Upper half of the gearbox that turns a plush puppy's head; datum where turn axis (z, up) and tilt axis cross, x left, y rearward. It guides the neck post (14 mm journal; 18 mm flange resting at z=−20.5; lug 8 wide, reaching 12, to stop 3° past ±35°) and clears its 18 mm shim below z=−24.7; a 21-tooth bevel sector, module 1.3 to 1.7 along its teeth, shafts at 65°, must roll on it and tilt 30° per 35° turn, inside a guard of 18.2 mm radius above z=−35. It holds a motor (24.2 mm can, 18.3 flats, 30.8 long, 8 mm boss round its shaft; face x=4.3, axis y=30, z=−54.5), a worm shaft at x=17.5, z=−72 (6 mm journals at y=±10.4, 7 mm at 36, bare 3 mm hexagon at 23.4), a leaf switch at (−10.5,16.5,−76.3) and 5.8 mm torso pegs at y=12 and 44, z=−72; the leads of motor and switch leave through the rear wall at x=−12, z=−72; the lower half joins at z=−72 with a lip, 1.2 thick and 1.5 high, along the inside of the wall, and screws at (−32.5,−10) (34.5,−10) (−24,58.5) (28,58.5). Loads: 50 N down, 0.55 N m; 100,000 yearly.

The ratio fixes the main feature: 21 × 30/35 = 18 teeth on a fixed bevel collar. I mould it in one with the case, so nothing can shift between them. Acetal suits both the teeth and the bearings, and at this volume a tool pays.

The piece is pulled along z. The split runs through the worm shaft's axis, so its bearings and the torso's peg holes are open half-rounds and need no slides.

A tower of 34.6 mm diameter carries the collar and leaves 0.9 mm inside the guard. Its bore is 14.25 mm for the 14 mm journal. The flange rests on its top: 50 N on about 95 mm² is 0.5 MPa.

Two curved walls, 2.1 mm thick, stand 4 mm above the tower and stop the lug. At 0.55 N m each sees about 57 N. Ribs shaped to the can cradle the motor, and another rib keeps the switch in its pocket. The outer wall is 2.4 mm.

The part in CadQuery (millimetres):

```python
"""Neck case top."""

import math
import cadquery as cq

LEAN, NOD = 15, 10  # the turn axis leans forward; the tilt axis runs along the muzzle, which points a little up
TURN = 35
DRAFT, LONG_DRAFT = 1, 0.6  # of moulded faces; of deep ribs and bores
LEAD_IN = 0.4
FAR = 300
PLAY = 0.25  # of a moulded journal, on the diameter
PILOT = 2.1
BOSS = 6.2
GRIP = 9
BIG_MOTOR = (24.2, 18.3, 30.8, 6, 3.5, 10, 8, 2)  # size 280: can, flats, length, end cap, tabs, shaft, boss, its height
LEAF_HIGH = 5.5
FINE, COARSE, BACKLASH = 0.6, 1, 0.2  # modules; backlash in modules
FINE_TEETH, CLUTCH_TEETH, COLLAR_TEETH, SECTOR_TEETH = 48, 24, 18, 21  # collar to sector as tilt to turn
MOTOR_WORM = 6.2
NECK_WORM = 11
WORM_JOURNAL = 6
FINE_CENTRES = (FINE * FINE_TEETH + MOTOR_WORM) / 2
SHAFT_X, SPLIT = (COARSE * CLUTCH_TEETH + NECK_WORM) / 2, -72  # the worm shaft lies in the split of the case
NECK_MOTOR_AT = (4.3, 30, SPLIT + FINE_CENTRES)
CASE = ((-24, -15.5), (26, -15.5), (35, 2), (35, 53), (-33, 53), (-33, 2))  # inside
CASE_TOP = -41.8
CASE_WALL = 2.4
CASE_SCREWS = ((-32.5, -10), (34.5, -10), (-24, 58.5), (28, 58.5))
CASE_PEGS, CASE_PEG = (12, 44), 6
HUB = 7
SADDLES = ((-10.4, WORM_JOURNAL), (10.4, WORM_JOURNAL), (36, HUB), (23.4, 4.5))  # y, journal; the last only keeps the wheel in mesh
MOTOR_RIBS = (-3, -18)
LEAD_NOTCH = (-12, 5)  # x and width, in the split of the rear wall: the leads are laid in with their plugs on
BEVELS = 90 - LEAN - NOD  # between the axes of collar and sector
COLLAR_CONE = math.degrees(math.atan2(math.sin(math.radians(BEVELS)), SECTOR_TEETH / COLLAR_TEETH + math.cos(math.radians(BEVELS))))
TOWER_TOP, TOWER_BEARING, COLLAR_FOOT, TOWER_D = -20.5, -24.5, -33, 34.6
POST_JOURNAL = 14
LUG, STOP_R, STOP_END, STOP_SPARE = (4, 12, 4), (9.4, 11.5), -1.5, 3  # the post's lug: half width, reach, height; its stops on the collar
CENTRE_SWITCH_AT = (-10, 15.5, -81.8)


def point(axis, u, v, h):
    """The point at h along an axis and at u, v across it (x: y, z; y: x, z; z: x, y)."""
    return cq.Vector(*{"x": (h, u, v), "y": (u, h, v), "z": (u, v, h)}[axis])


def polar(r, angle):
    return r * math.cos(math.radians(angle)), r * math.sin(math.radians(angle))


def slope(angle):
    return math.tan(math.radians(angle))


def rect(u0, u1, v0, v1):
    return (u0, v0), (u1, v0), (u1, v1), (u0, v1)


def about(at, wide, high):
    return rect(at[0] - wide / 2, at[0] + wide / 2, at[1] - high / 2, at[1] + high / 2)


def grown(outline, by):
    """An outline moved outward all round."""
    corners = [complex(*p) for p in outline]
    way = math.copysign(1, sum((a.conjugate() * b).imag for a, b in zip(corners, corners[1:] + corners[:1])))
    out = []
    for a, b, c in zip(corners[-1:] + corners, corners, corners[1:] + corners[:1]):
        m, n = (-1j * way * (q - p) / abs(q - p) for p, q in ((a, b), (b, c)))
        moved = b + by * (m + n) / (1 + (m * n.conjugate()).real)
        out.append((moved.real, moved.imag))
    return out


def boss(axis, at, d, tip, root, draft=DRAFT):
    """A boss, pin or hole along an axis: d across at its tip, and growing toward its root by the draft."""
    start, way, long = point(axis, *at, tip), point(axis, 0, 0, root - tip), abs(root - tip)
    if draft:
        solid = cq.Solid.makeCone(d / 2, d / 2 + long * slope(draft), long, start, way)
    else:
        solid = cq.Solid.makeCylinder(d / 2, long, start, way)
    return cq.Workplane(obj=solid)


def pad(axis, outline, tip, root, draft=DRAFT, r=0):
    """A plate, rib or pocket along an axis: the outline at its tip, with corners of radius r, growing toward its root by the draft."""
    def rim(h, by):
        face = cq.Face.makeFromWires(cq.Wire.makePolygon([point(axis, *p, h) for p in grown(outline, by)], close=True))
        return face.fillet2D(r, face.Vertices()) if r else face

    if draft:
        solid = cq.Solid.makeLoft([rim(tip, 0).outerWire(), rim(root, abs(root - tip) * slope(draft)).outerWire()], True)
    else:
        solid = cq.Solid.extrudeLinear(rim(tip, 0), point(axis, 0, 0, root - tip))
    return cq.Workplane(obj=solid)


def pilot(axis, at, d, mouth, end):
    """A moulded hole for a tapping screw: d across at its middle, with draft and a lead-in."""
    taper = abs(end - mouth) * slope(LONG_DRAFT)
    lead_in = boss(axis, at, d + taper, mouth + math.copysign(LEAD_IN, end - mouth), mouth, 45)
    return boss(axis, at, d - taper, end, mouth, LONG_DRAFT).union(lead_in)


def beyond(axis, h, way=1):
    """All that lies on that side of h."""
    return pad(axis, rect(-FAR, FAR, -FAR, FAR), h, h + way * FAR, 0)


def toothed(module, teeth, h, cone):
    """The outline of a bevel wheel with 20 degree teeth at h along its axis. Its apex is the origin."""
    lean = math.cos(math.radians(cone))
    pitch = module * teeth / lean / 2

    def roll(r):
        a = math.acos(min(pitch * math.cos(math.radians(20)) / r, 1))
        return math.tan(a) - a

    def half(r):
        return math.degrees((math.pi / 2 - BACKLASH / 2) * module / 2 / pitch + roll(pitch) - roll(r)) / lean

    def radius(r):
        return abs(h) * math.tan(math.radians(cone) + math.atan((r - pitch) * slope(cone) / pitch))

    def flank(k, way):
        return [point("z", *polar(radius(r), (k + 0.5) * 360 / teeth + way * half(r)), h)
                for r in (pitch - 1.25 * module, pitch, pitch + module)]

    edges = []
    for k in range(teeth):
        up, down = flank(k, -1), flank(k, 1)[::-1]
        edges += [
            cq.Edge.makeThreePointArc(*up),
            cq.Edge.makeLine(up[-1], down[0]),
            cq.Edge.makeThreePointArc(*down),
            cq.Edge.makeLine(down[-1], flank(k + 1, -1)[0]),
        ]
    return cq.Wire.assembleEdges(edges)


def bevel(teeth, cone, start, end):
    return cq.Workplane(obj=cq.Solid.makeLoft([toothed(COARSE, teeth, h, cone) for h in (start, end)], True))


def case_body(level, depth):
    """One half of the neck case, from the split to its top or floor, depth under its outside."""
    return pad("z", grown(CASE, CASE_WALL - depth), SPLIT, level + math.copysign(depth, SPLIT - level), -DRAFT, r=4.5 - depth)


def tower_room():
    """The hollow of the tower."""
    wide, knee = TOWER_D - 5.2, COLLAR_FOOT - 2.5
    upper = cq.Solid.makeCone(wide / 2, 9.6, TOWER_BEARING - knee, cq.Vector(0, 0, knee), cq.Vector(0, 0, 1))
    return boss("z", (0, 0), wide, knee, CASE_TOP - 3).union(cq.Workplane(obj=upper))


def case_half(level, ribs):
    """What both halves have: a wall and saddles for the worm shaft, with each half's own ribs."""
    saddles = [pad("z", rect(SHAFT_X - 5, 40, y - 1, y + 1), SPLIT, level) for y, _ in SADDLES]
    room = case_body(level, CASE_WALL)
    for rib in (*saddles, *ribs):
        room = room.cut(rib)
    return case_body(level, 0).cut(room)


def case_seats():
    return [
        *(boss("y", (SHAFT_X, SPLIT), d + PLAY, y - 2, y + 2, 0) for y, d in SADDLES),
        boss("y", (LEAD_NOTCH[0], SPLIT), LEAD_NOTCH[1], 50, 58, 0),
        *(boss("x", (y, SPLIT), CASE_PEG + 0.1, side * 31, side * 40, 0) for y in CASE_PEGS for side in (1, -1)),
    ]


def case_lip(play):
    def rim(depth):
        return pad("z", grown(CASE, depth), SPLIT, SPLIT + 1.5 + play, 0, r=4.5 - CASE_WALL + depth)

    return rim(1.2 + play).cut(rim(-play))


def post_stops():
    """Two curved walls, which the post's lug meets end on. They are rooted in teeth of the collar that the sector doesn't reach."""
    top, root = TOWER_TOP + LUG[2], TOWER_BEARING
    wall = boss("z", (0, 0), 2 * STOP_R[1], top, root).cut(boss("z", (0, 0), 2 * STOP_R[0], root, top))
    return [
        wall.intersect(
            pad("z", rect(way * LUG[0], way * 14, -14, STOP_END), top, root, 0)
            .rotate((0, 0, 0), (0, 0, 1), way * (TURN + STOP_SPARE))
        )
        for way in (1, -1)
    ]


x, y, z = NECK_MOTOR_AT
can, flats, long, *_, collar, _ = BIG_MOTOR
bed = boss("x", (y, z), can + 0.1, x - long, x, 0).intersect(beyond("z", z + flats / 2, -1))
cradle = [
    *(pad("z", about((rib, y), 1.8, can + 5), z, CASE_TOP).cut(bed) for rib in MOTOR_RIBS),
    pad("z", about((x - long - 1.1, y), 1.8, 10), z + 5, CASE_TOP),
    pad("z", about((x + 1.1, y), 1.8, 16), z, CASE_TOP).cut(boss("x", (y, z), collar + 0.1, x - 1, x + 3, 0)),
]

# the fixed collar, on which the head's sector rolls
fixed_collar = bevel(COLLAR_TEETH, COLLAR_CONE, TOWER_TOP, COLLAR_FOOT).intersect(
    boss("z", (0, 0), TOWER_D, COLLAR_FOOT, TOWER_TOP, -DRAFT)
)
case = (
    case_half(CASE_TOP, cradle)
    .union(boss("z", (0, 0), TOWER_D, COLLAR_FOOT, CASE_TOP - 1))
    .union(fixed_collar)
    .cut(tower_room())
    .cut(boss("z", (0, 0), POST_JOURNAL + PLAY, TOWER_TOP, TOWER_BEARING - 1, LONG_DRAFT))
)
for part in (*post_stops(), *(boss("z", at, BOSS + 1.4, SPLIT + GRIP, SPLIT) for at in CASE_SCREWS)):
    case = case.union(part)

# keeps the centre switch in its pocket
case = case.union(
    pad("z", about((CENTRE_SWITCH_AT[0] - 0.5, CENTRE_SWITCH_AT[1] + 1), 3, 1.6), CENTRE_SWITCH_AT[2] + LEAF_HIGH + 0.05, CASE_TOP - 1, LONG_DRAFT)
)
for hollow in (case_lip(0.1), *case_seats(), *(pilot("z", at, PILOT, SPLIT, SPLIT + GRIP) for at in CASE_SCREWS)):
    case = case.cut(hollow)

result = case
```
